An anodised aluminium tube, 100 mm across and about 2.6 kg with its contents, lies in two half-round saddles on an underwater vehicle, and a strap over each saddle must hold it when the vehicle is carried upside down or knocked. Each saddle is 8 mm thick, its flat top lies 6 mm below the tube's axis, and it has upright M4 threads 62 mm to either side of that axis for screws 10 mm long. A moving beam passes 6 mm above the tube; the straps are undone for service, work in salt water, and 1,000 are needed a year.

With only 6 mm over the tube, the strap has to be thin, so it is 1 mm stainless 316, 12 mm wide. It is laser cut, its feet are bent and its arch is rolled to the tube's 100 mm. Its weak place is the foot: the screw's head ends 8 mm from the middle of the leg, and the foot's section modulus is 12 x 1² / 6 = 2 mm³, so at 316's yield of 205 MPa it bears 205 x 2 / 8 = 51 N. A tightened screw bends the foot down until it lands, and the saddle takes the rest of the screw's pull. This first bend is a lasting one: at 51 N the foot, with its second moment of 12 x 1³ / 12 = 1 mm⁴, springs only 51 x 8³ / (3 x 193,000 x 1) = 0.05 mm, and the leg's own bending adds about 0.1 mm, but the foot has 0.6 mm to go. Once bent it still bears its 51 N, so the four legs together hold 205 N before the feet bend further, eight times the 26 N that the tube weighs. A harder knock bends the feet up, and such a strap must be replaced.

The feet end 0.6 mm above the saddle's top. The screws therefore pull the arch onto the tube before the feet land, and the tube is gripped even if its diameter varies a little. Holes of 4.5 mm leave 3.75 mm of metal on each side. Powder coating keeps the steel off the aluminium tube, which would otherwise corrode where they touch in salt water.

The part in CadQuery (millimetres):

```python
"""Hull strap."""

import cadquery as cq

SIDES = (-1, 1)  # starboard, port
CLEAR = {2.5: 2.9, 3: 3.4, 4: 4.5, 5: 5.5, 6: 6.6, 8: 9}
BEND_R = 2
CRADLE_TOP = 92
STRAP_T, STRAP_W, STRAP_SCREW_Y, STRAP_FOOT, STRAP_GAP = 1, 12, 62, 69, 0.6  # its screws draw the gap shut
HULL_Z = 98
HULL_D = 100

STRAP_DROP = HULL_Z - CRADLE_TOP - STRAP_GAP

drop, r = STRAP_DROP, HULL_D / 2


def bend_edges(x):
    """A filter for the edges of the bends at x on either side, below the half ring."""
    return lambda e: abs(abs(e.Center().x) - x) < 0.01 and e.Center().y < -drop / 2


strap = (
    cq.Workplane("XY")
    .moveTo(r + STRAP_T, 0)
    .threePointArc((0, r + STRAP_T), (-r - STRAP_T, 0))
    .lineTo(-r - STRAP_T, STRAP_T - drop)
    .lineTo(-STRAP_FOOT, STRAP_T - drop)
    .lineTo(-STRAP_FOOT, -drop)
    .lineTo(-r, -drop)
    .lineTo(-r, 0)
    .threePointArc((0, r), (r, 0))
    .lineTo(r, -drop)
    .lineTo(STRAP_FOOT, -drop)
    .lineTo(STRAP_FOOT, STRAP_T - drop)
    .lineTo(r + STRAP_T, STRAP_T - drop)
    .close()
    .extrude(STRAP_W / 2, both=True)
)
strap = strap.edges("|Z").filter(bend_edges(r)).fillet(BEND_R + STRAP_T)
strap = strap.edges("|Z").filter(bend_edges(r + STRAP_T)).fillet(BEND_R)

screws = (
    cq.Workplane("XZ", origin=(0, -drop, 0))
    .pushPoints([(s * STRAP_SCREW_Y, 0) for s in SIDES])
    .circle(CLEAR[4] / 2)
    .extrude(1.5 * STRAP_T, both=True)
)

result = strap.cut(screws)
```
